Closes an engraving head from below against chips and fingers. 200 a year.

Datum: spindle axis, level with the back plate's foot; x right, y back, z up, mm.
- Back plate, y 39 to 49: foot at z 0 from x −68 to 32, then stepped up to z 49 as far as x 87.5. M4 threads in the foot at x −62 and 14, y 44.
- Removable cover around the head: inner faces at x −68.2 and 87.7, y −24.5; front left corner rounded, 14.5 inside. Right of x 34 its lower edge is stepped up to z 48.
- Above: a clamp block comes down to z 3 left of the step; a spinning drum reaches z 50 right of it.
- Passing through: a 26 round spindle ring at the axis; a 10 wide spring strip at x 12 to 21; a 6 round laser at x −23, y −2; a fixed bracket at x −56 to −16, from y 6 back.
- Load: light knocks.

The floor must follow the back plate's step, so it is one strip folded twice: a low tread under the spindle and a high one, 48 mm up, under the drum.

It seats on the plate's foot alone, with two M4 screws. The high tread stands 1 mm clear of the plate, because a folded step cannot be relied on to touch both levels. The sheet reaches 68 mm forward of its screws without other support, so I make it 3 mm thick. 5052-H32 takes the 3 mm bend radius, where 6061-T6 would risk cracking.

The spindle ring gets a 29 mm hole, the strip a 13 mm wide slot and the laser an 8 mm hole. A notch open to the back goes round the bracket. The outline is laser-cut, so these openings need no tooling.

The part in build123d (millimetres):

```python
"""Head floor. Closes the head from below, under the clamp block and the drum. Origin: the spindle's axis, level with the back plate's foot"""

from build123d import *

UP = (0, 0, 1)
RIGHT = (1, 0, 0)
SIDES = (-1, 1)
CUT = Mode.SUBTRACT
CLEAR = {3: 3.4, 4: 4.5, 5: 5.5, 6: 6.6, 8: 9.0}
SHEET, BEND_R = 1.5, 1.5
PLATE = 10
Z_AXIS = (-40, 20)
HEAD_X = (-68, 87.5)
HEAD_PLATE_Y = 39
HEAD_PLATE_Z = 323
HEAD_STEP_Z = 371
FOOT_X = (-16, 24)
FOOT_FRONT = -14
FLOOR_T = 3
FLOOR_SCREWS = (-62, 14)
COVER_Y = -26
COVER_STEP = (34, HEAD_STEP_Z)
COVER_R = 14.5
CLAMP_RIGHT = 20
LASER_AT = (-23, -2)
LASER_D = 6
RING_D = 26
POINTER_W = 10


def facing(point, way=UP, across=None):
    """A place whose z axis points along way."""
    return Location(Plane(origin=point, z_dir=way, x_dir=across or (UP if abs(way[0]) > 0.9 else RIGHT)))


def rect(u, v, r=0):
    """The corners of a rectangle between limits; a single number is a centred width."""
    (u0, u1), (v0, v1) = (w if isinstance(w, (tuple, list)) else (-w / 2, w / 2) for w in (u, v))
    return [(u0, v0, r), (u1, v0, r), (u1, v1, r), (u0, v1, r)]


def outline(plane, corners, edge=fillet):
    """A sketch through corners (u, v) or (u, v, size of the round or chamfer there)."""
    with BuildSketch(plane) as sketch:
        Polygon(*[c[:2] for c in corners], align=None)
        for u, v, *size in corners:
            if size and size[0]:
                edge(sketch.vertices().sort_by_distance((u, v, 0))[0], size[0])
    return sketch.sketch


def pad(axis, span, corners, mode=Mode.ADD):
    """Extrudes an outline along X (corners in y, z), Y (in x, z) or Z (in x, y) over span."""
    low, high = sorted(span) if isinstance(span, (tuple, list)) else (-span / 2, span / 2)
    plane = {"X": Plane.YZ.offset(low), "Y": Plane.XZ.offset(-high), "Z": Plane.XY.offset(low)}[axis]
    extrude(outline(plane, corners), amount=high - low, dir=plane.z_dir, mode=mode)


def folded(line, t=SHEET, radii=None):
    """The section of a bent sheet that lies on the left of line."""
    points = [Vector(*p) for p in line]
    ways = [(b - a).normalized() for a, b in zip(points, points[1:])]
    near, far = [], []
    for k, point in enumerate(points):
        a, b = ways[max(k - 1, 0)], ways[min(k, len(ways) - 1)]
        across = Vector(-a.Y - b.Y, a.X + b.X) * (t / (1 + a.dot(b)))
        r = (radii[k - 1] if radii else BEND_R) if 0 < k < len(ways) else 0
        outer = a.cross(b).Z > 0
        near.append((point.X, point.Y, r and r + t * outer))
        far.append((point.X + across.X, point.Y + across.Y, r and r + t * (not outer)))
    return near + far[::-1]


def drilled(points, way, d, depth, lead=0, mode=CUT):
    """Round holes that open toward way, with a lead-in chamfer if asked."""
    with Locations(*[facing(p, way) for p in points]):
        Cylinder(d / 2, depth, align=(Align.CENTER, Align.CENTER, Align.MAX), mode=mode)
        if lead:
            Cone(d / 2, d / 2 + lead, lead, align=(Align.CENTER, Align.CENTER, Align.MAX), mode=mode)


left, right, front, back = HEAD_X[0] + 0.5, HEAD_X[1] - 0.5, COVER_Y + SHEET + 0.5, HEAD_PLATE_Y + PLATE
step, top, low = COVER_STEP[0], HEAD_STEP_Z - HEAD_PLATE_Z, (-FLOOR_T, 0)
with BuildPart() as floor:
    pad("Y", (front, HEAD_PLATE_Y - 0.5), folded([(0, -FLOOR_T), (step, -FLOOR_T), (step, top - FLOOR_T), (right, top - FLOOR_T)], FLOOR_T, [FLOOR_T] * 2))
    pad("Z", low, [(left, front, COVER_R), (step - 10, front), (step - 10, back, 2), (left, back, 2)])
    pad("Z", (top - FLOOR_T, top), [(step + 10, 0), (right, 0), (right, back, 2), (step + 10, back, 2)])
    pad("Z", low, rect([Z_AXIS[0] + x + s * 0.5 for x, s in zip(FOOT_X, SIDES)], (Z_AXIS[1] + FOOT_FRONT - 0.5, back + 10), 3), CUT)
    pad("Z", low, rect((0, CLAMP_RIGHT + 2), POINTER_W + 3, 1), CUT)  # for the spring strip
    drilled([(0, 0, 0)], UP, RING_D + 3, FLOOR_T)
    drilled([(*LASER_AT, 0)], UP, LASER_D + 2, FLOOR_T)
    drilled([(x, back - PLATE / 2, 0) for x in FLOOR_SCREWS], UP, CLEAR[4], FLOOR_T)

result = floor.part
```
